One of a pair of wheels that run inside a tracked robot's rubber belt and carry its weight. We need 960 a year.

- Distances are from the track's middle. Guide horns on the belt reach out to 28 mm, and the belt's edge is at 70 mm.
- The axle is Ø15 out to 64 mm and M12 beyond, and turns with the wheel. Its centre is 65 mm above the belt's inner face.
- A spacer on the axle ends at 55 mm, and the face of an M12 flange nut, Ø26, is at 68 mm. The wheel is clamped between them.
- The arm's hub, Ø42, reaches out to 23 mm.
- Neighbouring wheels are 182 mm away along the track.
- Worst load: 870 N on one wheel, when a stone lifts it in a hard landing.
- Mud and grit must not pack inside.

At this number a casting pattern or mould is hard to justify, so each wheel is turned from a 6061-T6 billet, and its holes are milled.

The rim is Ø130 and 40 mm wide, from 30 to 70 mm. It fills the belt beside the horns and leaves them 2 mm. It is 4 mm thick.

The 4 mm web lies at 55 to 59 mm, against the spacer. Set back 11 mm from the outer face, it leaves 25 mm of rim overhanging inward; a web flush with that face would leave 36. A Ø30 boss, 9 mm high, carries the clamp force on to the nut and makes the bore 13 mm long, of which the axle's Ø15 fills 9.

Six Ø22 holes let mud through and save weight. Fillets of 5 mm join web to rim and boss, where load turns the corner and dirt would stick. The edges are tumbled, and the wheel is anodised.

The part in build123d (millimetres):

```python
"""Road wheel. z = 0 is its inner face, 30 mm from the track's middle, and z points outward."""

from build123d import *

EDGE = 0.5  # lead-in on bores and ends
BEARINGS = {6001: (12, 28, 8, 17.1), 6202: (15, 35, 11, 21.4), 6004: (20, 42, 12, 27), 6205: (25, 52, 15, 33.6)}  # bore, outside, width, inner ring
WHEEL_D = 130
WHEEL_HOLE = 22
WHEEL_HOLE_R = 39
WHEEL_W, RIM_T, WEB_T, DISH, DISH_R, BOSS_D, BOSS_H, WHEEL_HOLES = 40, 4, 4, 11, 5, 30, 9, 6
WEB_AT = WHEEL_W - DISH - WEB_T
BOSS_TOP = WHEEL_W - DISH + BOSS_H


def barrel(d, z0, z1, mode=Mode.ADD):
    """A cylinder on the z axis."""
    with Locations((0, 0, (z0 + z1) / 2)):
        Cylinder(d / 2, abs(z1 - z0), mode=mode)


def bore(d, z0, z1):
    barrel(d, z0, z1, Mode.SUBTRACT)


def rims(*places):
    """The round edges about the z axis at these (diameter, z)."""
    return [e for e in edges().filter_by(GeomType.CIRCLE)
            if any(abs(e.radius - d / 2) < 1e-3 and (e.arc_center - Vector(0, 0, z)).length < 1e-3 for d, z in places)]


d = WHEEL_D
hole = WHEEL_HOLE
hole_r = WHEEL_HOLE_R
axle = BEARINGS[6202][0]

inside, face = d - 2 * RIM_T, WHEEL_W - DISH
with BuildPart() as wheel:
    barrel(d, 0, WHEEL_W)
    bore(inside, 0, WEB_AT)
    bore(inside, face, WHEEL_W)
    barrel(BOSS_D, face, BOSS_TOP)
    bore(axle, 0, WHEEL_W)
    fillet(rims((inside, face), (BOSS_D, face), (inside, WEB_AT)), DISH_R)
    chamfer(rims((d, 0), (d, WHEEL_W)), 1)
    chamfer(rims((axle, WEB_AT)), EDGE)
    with PolarLocations(hole_r, WHEEL_HOLES):
        Hole(hole / 2)

result = wheel.part
```
